At the front of a sheet lifter, each of two beams ends in a fork made of two side plates. The fork carries the hinge of an arm that peels up the sheet's edge, and the rear pin of the air cylinder that moves it. Design the side plate.

Datum: hinge axis; x forward, z up.
- Beam: 80 mm square tube, its end at x = -203. Its sides are flat from z = -6 to 62.
- A clamp bolt runs beside the beam and reaches forward to x = -275.
- Hinge pin: 16 mm, at the datum. Cylinder pin: 12 mm, at x = -163.1, z = 70.7.
- A tie plate, 80 x 80 x 8 mm, joins the fork's two plates, centred at x = -90, from z = -3 to 5.
- Load on each plate: 690 N at either pin along the cylinder, and 200 N down at the hinge.
- The pins must line up across both forks.
- 240 a year.

Both pins and the beam lie in one plane, so a flat plate joins them: 8 mm S235, laser cut and welded to the beam's side. Pin holes can't be trusted after welding, so the laser cuts them 2 mm smaller than drawn, and they are bored and reamed in line through all four plates afterwards. Their edges are chamfered 0.5 mm.

The tail laps the beam from x = -265 to its end, 62 mm, and clears the clamp bolt by 10 mm. It is 68 mm high, all the flat part of the tube's side, so it bears on the tube right to its edges. Its long welds lie just outside, on the start of the rounded corners: at their 6 mm radius the gap under a 3 mm weld grows to 0.8 mm, which the weld fills.

From there a lug rises round the cylinder pin, with at least 15 mm of metal beyond the hole. The plate then narrows to about 50 mm and ends in a 24 mm radius round the hinge.

Where it narrows, the load asks little: 200 N × 124 mm on 3.4 cm³ is 7 MPa, and the cylinder's force adds about 5. Outer corners are rounded 8 mm.

The part in CadQuery (millimetres):

```python
"""Cheek: the fork's side plate, drawn lying flat. The hinge axis is the origin, x is forward, y is up (the brief's z) and the thickness runs along z.
The points below are measured on the whole lifter, and about() shifts them to the hinge."""

import math
import cadquery as cq

PAD_R = 8
LEAD = 0.5
HINGE = (1190, 237)
ROD_PIN = (1388, 333)
CYLINDER_TILT = 4
CHEEK_T, CHEEK_R = 8, 24
CHEEK_OUTLINE = [(HINGE[0], HINGE[1] - CHEEK_R), (1046, 223), (1000, 231), (925, 231), (925, 299), (990, 299), (1010, 329), (1041, 329), (1066, 272), (HINGE[0], HINGE[1] + CHEEK_R)]
PIN_D = 16
REAR_PIN_D = 12
STROKE = 60
CYL_BODY = 106 + STROKE
ROD_OUT = 37
ROD_NUT = 8
EYE_REACH = 27
ROD_END_L = 64
CYL_LENGTH = EYE_REACH + CYL_BODY + ROD_OUT + STROKE + ROD_NUT + ROD_END_L
REAR_PIN = (ROD_PIN[0] - CYL_LENGTH * math.cos(math.radians(CYLINDER_TILT)), ROD_PIN[1] - CYL_LENGTH * math.sin(math.radians(CYLINDER_TILT)))


def about(points, origin):
    return [(x - origin[0], y - origin[1]) for x, y in points]


cheek = (
    cq.Workplane("XY")
    .polyline(about(CHEEK_OUTLINE, HINGE))
    .close()
    .extrude(CHEEK_T)
    .edges("|Z and (not >X)")
    .fillet(PAD_R)
    .union(cq.Workplane("XY").circle(CHEEK_R).extrude(CHEEK_T))
    .cut(cq.Workplane("XY").circle(PIN_D / 2).extrude(CHEEK_T))
    .cut(cq.Workplane("XY").pushPoints(about([REAR_PIN], HINGE)).circle(REAR_PIN_D / 2).extrude(CHEEK_T))
)

# the rims of the two pin holes, the only full circles
cheek = cheek.edges("%CIRCLE").filter(lambda e: len(e.Vertices()) == 1).chamfer(LEAD)

result = cheek
```
